The tub and the lid of a sealed barn robot meet on a sponge gasket. Thin walls offer it no face, so each half needs one inside.

Datum: the inside of the front wall, at its middle.
- The walls, 2 mm aluminium, enclose 260 × 376 mm, with 6 mm corner radii.
- The gasket is 7.5 mm wide and follows the walls. It is squeezed from 8 to 5.4 mm.
- Four screw sleeves, 7 mm across, pass through at ±114 mm, 8 mm back, and at ±122 mm, 360 mm back. The gasket must close around them.
- An equipment tray is lowered through the opening. It spans −88 to +116 mm across and 24 to 354 mm back.
- The finished halves are powder-coated.

One design for both halves: 300 a year.

The gasket wants a flat, continuous face, so the part is one closed frame, laser-cut from 3 mm 5052. The same alloy as the walls makes it easy to weld in, and 3 mm keeps the band flatter under the torch than wall sheet would.

The outline fills the walls. The band is 8 mm wide, just more than the gasket, so the opening stays as large as it can be.

At the corners a band of 8 mm can't surround the sleeves. Gussets of 18 mm do. The sleeve holes are 9 mm, with 1 mm of play all round, and keep 2.6 mm of metal toward the opening. A larger gusset would catch the tray: its tightest corner passes this one with only 1.4 mm to spare. The sleeves stand in different places at front and rear, so the frame has a front end and goes the same way round in both halves.

CAD program (CadQuery, mm):

```python
"""Rim. The gasket's seat: one is welded into the top of the tub, and one into the lid's skirt.

Origin: the outside of the front wall, at its middle, 2 mm ahead of the brief's datum; y runs to the rear
"""

import cadquery as cq

SHEET, PLATE = 2, 3
BOX_W = 264
BOX_L = 380
BOX_R = 8
RIM_W, RIM_GUSSET, RIM_HOLE = 8, 18, 9
POST_END = (16, 8)
IN_X, IN_FRONT, IN_REAR = BOX_W / 2 - SHEET, SHEET, BOX_L - SHEET
CORNER_SCREWS = [(s * (IN_X - POST_END[0]), IN_FRONT + POST_END[1]) for s in (-1, 1)] + [(s * (IN_X - POST_END[1]), IN_REAR - POST_END[0]) for s in (-1, 1)]


def panel(inset):
    """A plate over the box's outline, inset on all sides."""
    return (
        cq.Workplane("XY", origin=(0, BOX_L / 2, 0))
        .rect(BOX_W - 2 * inset, BOX_L - 2 * inset)
        .extrude(PLATE)
    )


# A band inside the walls, with a gusset and a hole for the screw sleeve at each corner.
opening = panel(SHEET + RIM_W).edges("|Z").chamfer(RIM_GUSSET)
screw_holes = cq.Workplane("XY").pushPoints(CORNER_SCREWS).circle(RIM_HOLE / 2).extrude(PLATE)

rim = panel(SHEET).edges("|Z").fillet(BOX_R - SHEET).cut(opening).cut(screw_holes)

result = rim
```
